- Fixed end stop inside a robot's shoulder joint; soft buffers in the turning arm run against it from both sides.
- Datum: the joint's axis and the outer face of the reducer's fixed flange; angles from this part's middle.
- Flange: M8 screws on a 168 mm circle at 0° and ±22.5° can pass through this part. Two holes for hardened 8 mm dowels lie on the same circle at ±11.25°.
- Room: between the reducer's fixed body, 75 mm in radius, and the outer wall of a track that turns round it, 92.5 mm in radius. The track's floor is 34 mm above the flange. From 31 mm up to that floor the track also has an inner wall, 75.5 mm in radius, which turns with it.
- Buffers: tips 10 mm wide, from 12 to 34 mm above the flange. At contact their flat ends cross the 84 mm radius at ±35° and lie parallel to the radii at ±44.9°.
- Blow: up to 40 kN along the track. The part must survive it.
- In the closed hub, 5 to 45 °C. 300 a year.

The track dictates a curved bar. Mine runs from 75.5 to 91.5 mm radius, which leaves 1 mm to the outer wall. Its ends are cut parallel to the radii at ±44.9°, so each buffer meets a flat face squarely and isn't pushed sideways.

The ends stand 33 mm high, 1 mm under the track's floor, and so cover 21 of the buffer's 22 mm. The pressure is 40,000 / (10 × 21) = 190 MPa, which S355 takes without a dent. Between the ends the top is milled down to 25 mm, and the three M8 heads lie in this recess no higher than the ends.

The top 2 mm of the ends stand beside the track's inner wall. At the bar's own 75.5 mm radius they would have no gap there and would rub on the arm. So the inner side of both ends is cut back to 76.5 mm radius from 30 mm height up, which leaves 1 mm. The buffers' tips bear further out, from 79 mm radius, and lose no contact.

The two dowels take the blow. It passes 24 mm beside their middle and they are 33 mm apart, so the nearer pin carries about 46 kN: 46,000 / 50.3 mm² = 910 MPa in shear. That is too much to trust even to a hardened pin untested, so a blow test must prove this joint. The dowel holes are reamed through, to within 0.02 mm of position. The dog is milled from a block in two set-ups.

CAD program (CadQuery, mm):

```python
"""Shoulder stop dog."""

import math
import cadquery as cq

PIN_FIT = 0.03  # reamed over a dowel that slips
CASE_PITCH = 360 / 16
FLANGE, BODY, CIRCLE = 183, 150, 168  # diameters of the reducer's case
SCREW, CLEAR = 8, 9
DOWEL = 8
REACH = 29  # from the buffer's screw to its tip
DOG_H, DOG_HALF, RECESS_HALF = 25, 35, 27.5  # the stops inside the hubs: height under the screws' heads, and degrees round the axis
DOG_RELIEF_Z, DOG_RELIEF = 30, 1  # the ends' inner side is cut back from this height up, and by so much


def polar(radius, angle, u=0, v=0):
    return u + radius * math.cos(math.radians(angle)), v + radius * math.sin(math.radians(angle))


def sector(inner, outer, start, end, corner, setback=0):
    """The outline of a part of a ring, between two angles. Its ends are parallel to those radii, and setback inside them."""
    def rounding(r, angle, way):
        return *polar(r, angle + way * math.degrees(math.asin((corner + setback) / r))), corner

    near, far = inner + corner + 0.01, outer - corner + 0.01
    return [rounding(far, start, 1), (0, 0, outer), rounding(far, end, -1), rounding(near, end, -1), (0, 0, -inner), rounding(near, start, 1)]


def tangents(circles):
    """Start and end of each straight run of an outline."""
    runs = []
    for (u0, v0, r0), (u1, v1, r1) in zip(circles, circles[1:] + circles[:1]):
        out = math.degrees(math.atan2(v1 - v0, u1 - u0) - math.acos((r0 - r1) / math.hypot(u1 - u0, v1 - v0)))
        runs.append((polar(r0, out, u0, v0), polar(r1, out, u1, v1)))
    return runs


def outline(circles):
    runs = tangents(circles)
    sketch = cq.Workplane("XY").moveTo(*runs[0][0])
    for (_, end), (following, _) in zip(runs, runs[1:] + runs[:1]):
        sketch = sketch.lineTo(*end).tangentArcPoint(following, relative=False)
    return sketch.close()


# The inner and the outer radius of the track
inner, outer = BODY / 2 + 0.5, FLANGE / 2 + 1

# The buffer lies along a chord of the track, and the dog's end is square to it.
rake = math.degrees(math.asin(REACH / (inner + outer)))
half = DOG_HALF + rake

# For the screws' heads; the two ends stand as high as they.
recess = (
    cq.Workplane("XY", origin=(0, 0, DOG_H))
    .polyline([(0, 0), polar(120, -RECESS_HALF), polar(120, RECESS_HALF)])
    .close()
    .extrude(SCREW + 1)
)

# It keeps the tops of the two ends off the track's inner wall, which turns.
relief = cq.Workplane("XY", origin=(0, 0, DOG_RELIEF_Z)).circle(inner + DOG_RELIEF).extrude(SCREW)

case_screws = [polar(CIRCLE / 2, k * CASE_PITCH) for k in (-1, 0, 1)]
dowels = [polar(CIRCLE / 2, side * CASE_PITCH / 2) for side in (-1, 1)]

dog = (
    outline(sector(inner, FLANGE / 2, -half, half, 1, REACH / 2))
    .extrude(DOG_H + SCREW)
    .cut(recess)
    .cut(relief)
    .copyWorkplane(cq.Workplane("XY", origin=(0, 0, DOG_H)))
    .pushPoints(case_screws)
    .hole(CLEAR, DOG_H + 1)
    .pushPoints(dowels)
    .hole(DOWEL + PIN_FIT, DOG_H + 1)
)

result = dog
```
